- Outer disc of a track sprocket: it carries the outboard half of a rubber track and comes off to let the track on.
- Datum: the track's middle plane on the sprocket axis, outboard positive.
- Hub: front face at 12.5, with a 36 mm pocket and four M6 threads on a circle of 56, at 45 degrees. A bolt head in the pocket reaches to 9.9.
- Tooth ring: face also at 12.5, thirteen M4 threads on a circle of 132.
- The track's inner face runs at 159 mm diameter; the track's outer edge is at 50, and nothing may stand beyond it.
- Loads: 85 N m peak torque through the sprocket, and about 1,600 N from the track.
- Mud and stones; the machine's total mass is limited.
- 100 a year.

This disc needs a wide round rim, true to the hub, at low mass. It is turned from 6061-T6 and powder coated, except on the pilot and the flat face round it, which are masked: a coat of 0.06 to 0.1 mm would bring the pilot to at least 36.04 mm, too big for the hub's pocket. At about 397 cm³ it weighs 1.1 kg, where steel would weigh 3.1.

The rim is 159 mm in diameter and 23.5 wide, from the tooth ring out to 36, well inside the track's edge. A 35.92 mm pilot enters the hub's pocket by 2 mm and centres the cover, so the clearance holes needn't. It ends at 10.5, just clear of the bolt head.

The middle is closed, which keeps mud off that bolt. A recess 90 mm across and 10 deep sinks the four M6 heads and leaves 13.5 mm of metal under them. Thirteen 4.5 mm holes go through the full rim to the tooth ring. The rim's outer edge is chamfered 1.5 mm, so that it doesn't cut the rubber; the recess has the same chamfer. The rim's inner edge, at 12.5, has it too, because the track's drive lugs rub against it in a turn and a sharp edge would cut into them.

The part in OpenSCAD (millimetres):

```openscad
// Sprocket cover. The outer disc: recessed and closed in the middle, with a pilot that enters the hub.

$fn = 96;

// ISO 273 clearance holes, medium
CLEAR_M4 = 4.5;
CLEAR_M6 = 6.6;
WHEEL_D = 159;
LUG_GAP = 25;
GAP = LUG_GAP / 2;
LEAD_IN = 0.5;
WHEEL_CHAMFER = 1.5;
TEETH = 13;
TOOTH_SCREW_CIRCLE = 132;
HUB_SCREWS = 4;
HUB_CIRCLE = 56;
COVER_FACE = 36;
RECESS_FLOOR = 26;
RECESS_D = 90;
HUB_POCKET_D = 36;
COVER_PILOT_L = 2;
PILOT_PLAY = 0.08;

pilot_d = HUB_POCKET_D - PILOT_PLAY;
pilot = GAP - COVER_PILOT_L;
eps = 0.1;

// Children evenly spaced on a circle.
module ring_of(circle_d, count, start = 0) {
    for (k = [0 : count - 1])
        rotate([0, 0, start + 360 * k / count])
            translate([circle_d / 2, 0, 0])
                children();
}

// A hole along Z through the whole cover.
module hole(d) {
    translate([0, 0, pilot - eps])
        cylinder(d = d, h = COVER_FACE - pilot + 2 * eps);
}

// Half the section of the cover about Z, with its chamfers.
module section() {
    polygon([
        [0, pilot],
        [pilot_d / 2 - LEAD_IN, pilot],
        [pilot_d / 2, pilot + LEAD_IN],
        [pilot_d / 2, GAP],
        [WHEEL_D / 2 - WHEEL_CHAMFER, GAP],
        [WHEEL_D / 2, GAP + WHEEL_CHAMFER],
        [WHEEL_D / 2, COVER_FACE - WHEEL_CHAMFER],
        [WHEEL_D / 2 - WHEEL_CHAMFER, COVER_FACE],
        [RECESS_D / 2 + WHEEL_CHAMFER, COVER_FACE],
        [RECESS_D / 2, COVER_FACE - WHEEL_CHAMFER],
        [RECESS_D / 2, RECESS_FLOOR],
        [0, RECESS_FLOOR]
    ]);
}

module cover() {
    difference() {
        rotate_extrude($fn = 360) section();
        ring_of(TOOTH_SCREW_CIRCLE, TEETH) hole(CLEAR_M4);
        ring_of(HUB_CIRCLE, HUB_SCREWS, 45) hole(CLEAR_M6);
    }
}

cover();
```
